Three air valves on a machine's carriage take their air from one supply hose. This part feeds and carries them. Datum: midway between the rear pair of screw threads, on the deck; x forward.

- Deck: M6 threads at x = 0 and 113, y = ±20. The deck ends at x = -60. A guard stands at x = 215, and its foot reaches back to x = 175.
- Valves: upright, in one row, each with a G3/4 male thread 12 long and a body 46 mm across.
- Supply: a hose fitting with a G3/4 thread 14 long, from the -y side, behind the valves.
- The deck's screws must be reachable from above with the valves in place.
- Air at 6 bar, damp; agent mist outside.
- 300 a year.

A pipe with tees would need many joints and separate brackets. One drilled bar feeds the valves and holds them too. I saw it from 6061 bar, 54 x 45 mm and 219 long, and cut the ports on a mill.

The main way is drilled from the rear end at 24.5 mm, the tapping size for G3/4. The same hole can then be threaded and plugged, and it is as wide as the ports it feeds. It stops under the last valve, so only one end needs a plug.

The valves stand at x = 30, 85 and 140. This 55 mm pitch leaves 9 mm between bodies. The front screws fall between the second and third valves, so a key reaches them from above. The supply enters at x = -26, behind the valves. All four screw holes pass the main way with more than 4 mm of metal between.

The model, in build123d:

```python
"""Valve bar.

The origin is the middle of the bar's rear face: 54 behind the brief's datum and 22.5 above the deck.
The constants give x and y from the machine's own origin, where the datum lies at x = -420, y = 110.
"""

from functools import cache
from build123d import *

THREADS = {"M3": (3, 0.5, 2.5), "M4": (4, 0.7, 3.3), "M5": (5, 0.8, 4.2), "M6": (6, 1, 5), "M8": (8, 1.25, 6.8), "M10": (10, 1.5, 8.5),
           "M12": (12, 1.75, 10.2), "M10x1": (10, 1, 9), "M12x1": (12, 1, 11), "M20x1": (20, 1, 19),
           "M16x1.5": (16, 1.5, 14.5), "M20x1.5": (20, 1.5, 18.5), "M25x1.5": (25, 1.5, 23.5), "G1/8": (9.73, 0.907, 8.8),
           "G1/4": (13.16, 1.337, 11.8), "G3/8": (16.66, 1.337, 15), "G1/2": (20.96, 1.814, 19), "G3/4": (26.44, 1.814, 24.5)}
CLEAR = {3: 3.4, 4: 4.5, 5: 5.5, 6: 6.6, 8: 9, 10: 11, 12: 13.5}  # clearance holes, ISO 273
BLOCK_W = 54
OUTLET_X = -452
BAR_Y = 110
BAR_H = 45
BAR_X0 = -474
BAR_X1 = -255
VALVE_XS = (-390, -335, -280)
BAR_SCREWS = [(x, BAR_Y + a * 20) for x in (-420, -307) for a in (-1, 1)]
Z = (0, 0, 1)
NX = (-1, 0, 0)
NY = (0, -1, 0)
DOWN = (Align.CENTER, Align.CENTER, Align.MAX)


def at(point, way=Z, x=None):
    """A place whose z axis points along way."""
    return Location(Plane(origin=point, x_dir=x, z_dir=way))


def on(points, z, way=Z):
    return [at((x, y, z), way) for x, y in points]


HOLE_TABLE = []  # as on a drawing: place, diameter, depth, and what follows the drill (a thread's name or a reamer's size) with its depth


def sink(places, d, depth):
    with Locations(*places):
        Cylinder(d / 2, depth, align=DOWN, mode=Mode.SUBTRACT)


def drill(places, d, depth, then=None, length=0, pointed=False):
    """Where two ways meet, the drill's point is drawn too."""
    sink(places, d, depth)
    if pointed:
        with Locations(*[place * Pos(0, 0, -depth) for place in places]):
            Cone(0, d / 2, 0.3 * d, align=DOWN, mode=Mode.SUBTRACT)
    HOLE_TABLE.extend((place, d, depth, then, length, pointed) for place in places)


def tap(places, thread, depth, drilled=None, pointed=False):
    """A tapped hole, drilled three pitches deeper unless drilled says how far."""
    major, pitch, core = THREADS[thread]
    sink(places, major, depth)
    drill(places, core, drilled or depth + 3 * pitch, thread, depth, pointed)


@cache
def make_valve_bar():
    with BuildPart() as bar:
        Box(BAR_X1 - BAR_X0, BLOCK_W, BAR_H, align=(Align.MIN, Align.CENTER, Align.CENTER))
        tap([at((0, 0, 0), NX)], "G3/4", 15, VALVE_XS[-1] - BAR_X0 - 6, pointed=True)
        tap([at((OUTLET_X - BAR_X0 + 6, -BLOCK_W / 2, 0), NY)], "G3/4", 17, BLOCK_W / 2)
        tap(on([(x - BAR_X0, 0) for x in VALVE_XS], BAR_H / 2), "G3/4", 14, BAR_H / 2 + 3, pointed=True)
        drill(on([(x - BAR_X0, y - BAR_Y) for x, y in BAR_SCREWS], BAR_H / 2), CLEAR[6], BAR_H)
    return bar.part


result = make_valve_bar()
```
